At the tail of a tracked rover a free wheel turns the track round. It needs a stub axle, held at one end only.

Datum is the outer face of the hull's 2 mm side plate. The wheel runs on two ball bearings of 5 mm bore, whose inner rings are 6.6 mm outside. The bearings' outer faces lie 26.2 and 49.8 mm from the plate. The axle is held from inside the hull through a slot 4.2 mm wide, along which it is moved up to 5.5 mm to set the track. It must not turn while it is tightened.

The track pulls with up to 42 N, 38 mm from the plate. The wheel must come off with hand tools. Dry, dusty use; 3,000 a year.

An overhung axle tilts on its foot, so the foot sets the bar. I turn it from 14 mm hexagon and leave 3 mm of the hexagon standing. It bridges the slot and takes a spanner. The pull's 42 × 38 = 1,600 N mm over 7 mm asks some 230 N of the screw, which is easy for M4.

The shank is 7 mm thick up to the first bearing. Just beyond the foot, over the tapped hole, it sees about 49 MPa. Its end tapers to 6.4 mm, so it touches only the bearing's inner ring.

The journal is 4.97 mm, a sliding fit. The axle ends at 50.2 mm, 0.4 mm past the outer bearing, so the end screw can't squeeze the bearings together. It is tapped M4 at the foot and M3 outside. Free-cutting steel machines quickly, and nickel keeps rust off.

CAD program (CadQuery, mm):

```python
"""Idler axle."""

import math

import cadquery as cq

SHEET = 2
EDGE = 0.3  # lead-in chamfers
TRACK_Y = 118
PILLAR_L = 18
BEARING_FLANGE_T = 0.8
AXLE_D, AXLE_LAND_D, AXLE_LAND, AXLE_JOURNAL, AXLE_FLOAT = 7, 6.4, 0.3, 4.97, 0.4
AXLE_TAPPED = {3: (2.5, 7.5, 9.5), 4: (3.3, 9, 11.5)}  # tap drill, depth tapped, depth drilled
IDLER_FOOT = 14
FOOT_T = 3
DISC_IN_Y = TRACK_Y - PILLAR_L / 2 - SHEET
DISC_OUT_Y = TRACK_Y + PILLAR_L / 2
AXLE_SEAT_Y = DISC_IN_Y - BEARING_FLANGE_T
AXLE_END_Y = DISC_OUT_Y + SHEET + BEARING_FLANGE_T + AXLE_FLOAT
PLATE_Y = 78
PLATE_OUT_Y = PLATE_Y + SHEET
foot_y = PLATE_OUT_Y
flats = IDLER_FOOT

seat, length = AXLE_SEAT_Y - foot_y, AXLE_END_Y - foot_y
shaft = (
    cq.Workplane("XZ")
    .polyline([
        (0, 0),
        (AXLE_D / 2, 0),
        (AXLE_D / 2, seat - AXLE_LAND),
        (AXLE_LAND_D / 2, seat),
        (AXLE_JOURNAL / 2, seat),
        (AXLE_JOURNAL / 2, length - EDGE),
        (AXLE_JOURNAL / 2 - EDGE, length),
        (0, length),
    ])
    .close()
    .revolve(360, (0, 0), (0, 1))
)
stub = (
    cq.Workplane("XY")
    .polygon(6, flats / math.cos(math.pi / 6))
    .extrude(FOOT_T)
    .union(shaft)
)
for z, inward, d in ((0, 1, 4), (length, -1, 3)):
    drill, tapped, drilled = AXLE_TAPPED[d]
    end = cq.Workplane("XY", origin=(0, 0, z))
    stub = stub.cut(end.circle(d / 2).extrude(inward * tapped))
    stub = stub.cut(end.circle(drill / 2).extrude(inward * drilled))

result = stub
```
